Background: the foot bracket of a motion platform is a hollow box with steel sides. Its joint plate, which carries two legs, needs support along its upper edge. This part gives that support and forms the outer slope of the box.

Requirements, measured from the top face of the foot plate:
- Stand on the foot plate and lean inward at 60° to it.
- Meet the back of the joint plate 83.6 mm above the foot plate. The joint plate slopes at 45° the other way.
- Fill the width between two upright side plates, whose inner faces are 258 mm apart. They are 5 mm thick and can be slotted.
- Each of the two legs can load the joint plate with 5.4 kN.
- Keep the weight low: the machine is moved between venues.
- Indoor use. 72 a year.

A height of 83.6 mm at 60° needs 83.6 / sin 60° = 96.5 mm of plate, so the plate is 258 x 96.5 mm without its tabs. I laser-cut it from 3 mm S235, which welds to the rest of the box.

A full sheet is more than the load asks for. Three windows of 60 x 64 mm take out 46 % of the area and save 0.27 kg. What remains at window height is two webs of 21 mm and two side strips of 18 mm, 78 mm in all. If both legs' peak force went through them, 10,800 / (78 x 3) = 46 MPa, far below the 235 MPa yield. The windows have 3 mm corner radii.

A 30 mm tab on each end enters the side plates by 4.5 mm and holds height and slope during welding. The edges are tumbled, and the plate is powder-coated with the finished bracket.

The model, in build123d:

```python
"""Window plate."""

from build123d import *

THICK, MEDIUM = 5, 3  # S235 sheet
TAB = 30
ARM_HALF = 134
INNER_HALF = ARM_HALF - THICK
WINDOW_HEIGHT = 96.5
WINDOW, WINDOW_RISE, WINDOW_PITCH, WINDOW_MIDDLE = 60, 64, 81, 52
CUT = Mode.SUBTRACT


def both(points):
    """Points right of the y axis, followed by their mirror images."""
    return [*points, *[(-x, y) for x, y in reversed(points) if x]]


def tabs(points, width, height, angle=0, mode=Mode.ADD):
    with Locations(*points):
        Rectangle(width, height, rotation=angle, mode=mode)


with BuildPart() as part:
    with BuildSketch():
        Polygon(*both([(INNER_HALF, 0), (INNER_HALF, WINDOW_HEIGHT)]), align=None)
        tabs(both([(INNER_HALF, WINDOW_MIDDLE)]), 2 * THICK - 1, TAB)
        with Locations((0, WINDOW_MIDDLE)), GridLocations(WINDOW_PITCH, 0, 3, 1):
            RectangleRounded(WINDOW, WINDOW_RISE, 3, mode=CUT)
    extrude(amount=MEDIUM)

result = part.part
```
